Inside a 120 mm hotplate, a flat former carries the heating wire and keeps its turns apart. Positions are from the plate's centre.

- It carries 4.2 m of 0.3 mm bare wire, 180 W at 110 V, which may reach 400 °C.
- It lies in a pan that is 115.9 mm square inside at this level, with 9 mm corners, and should be centred by it.
- Two eyelet terminals with 3 mm shanks sit at (-46, 22) and (46, -22).
- Two temperature switches with 18 mm rims pass at (0, 42) and (0, -42), and a 7 mm earth stud at (-48, 46). The wire stays at least 3 mm from all three.
- Insulating sheets press on both faces, so it must be thin.
- 20,000 a year.

The former carries bare live wire at 400 °C, which mica stands. A 0.5 mm sheet is stiff enough once it is clamped between its neighbours. A steel-rule die cuts the outline, slots and holes.

The card is 115 mm square, so the pan centres it with about half a millimetre to spare. Each turn gets its own slot, 46 in all, at a pitch of 1.8 mm taken from the two edges in turn. Along one edge the slots are therefore 3.6 mm apart. At 1.5 mm wide they leave teeth of 2.1 mm, and at 2.5 mm deep they keep the wire from slipping off.

Most slot floors lie 52 mm from the centre line. The middle 14 lie at 28 mm, which opens a bay 23 mm wide at each edge for the temperature switches and keeps the wire 4 mm from their rims. Holes of 3 mm grip the terminals, and one of 7.6 mm clears the earth stud.

The part in CadQuery (millimetres):

```python
"""Heater card."""

import cadquery as cq

LAYER, LAYER_R = 112, 7  # upper mica, pressure plate, pad and tray
CARD = 115
MICA_T = 0.5
TURNS = 46
WIRE_PITCH = 1.8
WOUND, WOUND_SHORT, BAY = 104, 56, 24  # the turns are short between the sensors' bays
WIRE_SLOT = (1.5, 2.5)  # one in the card's edge for each turn
LEADS = [(-46, 22), (46, -22)]
TERMINAL_D = 3
PAN_EARTH_AT, PAN_EARTH = (-48, 46), (7, 10)  # a tapped stud, welded under the pan


def square(size):
    """Length, width and corner radius of a sheet that follows the pan's outline."""
    return size, size, LAYER_R + (size - LAYER) / 2


def layer(thickness, holes, size=LAYER):
    """A square sheet of the hot plate's stack; holes: (diameter, places)."""
    length, width, radius = square(size)
    sheet = (
        cq.Workplane("XY")
        .box(length, width, thickness, centered=(True, True, False))
        .edges("|Z")
        .fillet(radius)
    )
    for d, places in holes:
        sheet = sheet.cut(cq.Workplane("XY").pushPoints(places).circle(d / 2).extrude(thickness))
    return sheet


PAN_EARTH_HOLE = (PAN_EARTH[0] + 0.6, [PAN_EARTH_AT])
CARD_HOLES = [(TERMINAL_D, LEADS), PAN_EARTH_HOLE]


def wire_slots():
    """The floors of the card's slots, at its rear and its front edge in turn."""
    xs = [WIRE_PITCH * (k - (TURNS - 1) / 2) for k in range(TURNS)]
    return [(x, (WOUND_SHORT if abs(x) < BAY / 2 else WOUND) / (2 if k % 2 else -2)) for k, x in enumerate(xs)]


def card_teeth():
    """The card's toothed rear edge, with a sensor's bay; turned half round it is the front edge."""
    slots, w, depth = wire_slots()[::2], WIRE_SLOT[0] / 2, WIRE_SLOT[1]
    tips = [-CARD / 2, *(min(a[1], b[1]) - depth for a, b in zip(slots, slots[1:])), -CARD / 2]
    return [p for (x, y), left, right in zip(slots, tips, tips[1:]) for p in ((x - w, left), (x - w, y), (x + w, y), (x + w, right))]


teeth = cq.Workplane("XY").polyline(card_teeth()).close().extrude(MICA_T, both=True)
card = (
    layer(MICA_T, CARD_HOLES, CARD)
    .cut(teeth)
    .cut(teeth.rotate((0, 0, 0), (0, 0, 1), 180))
)

result = card
```
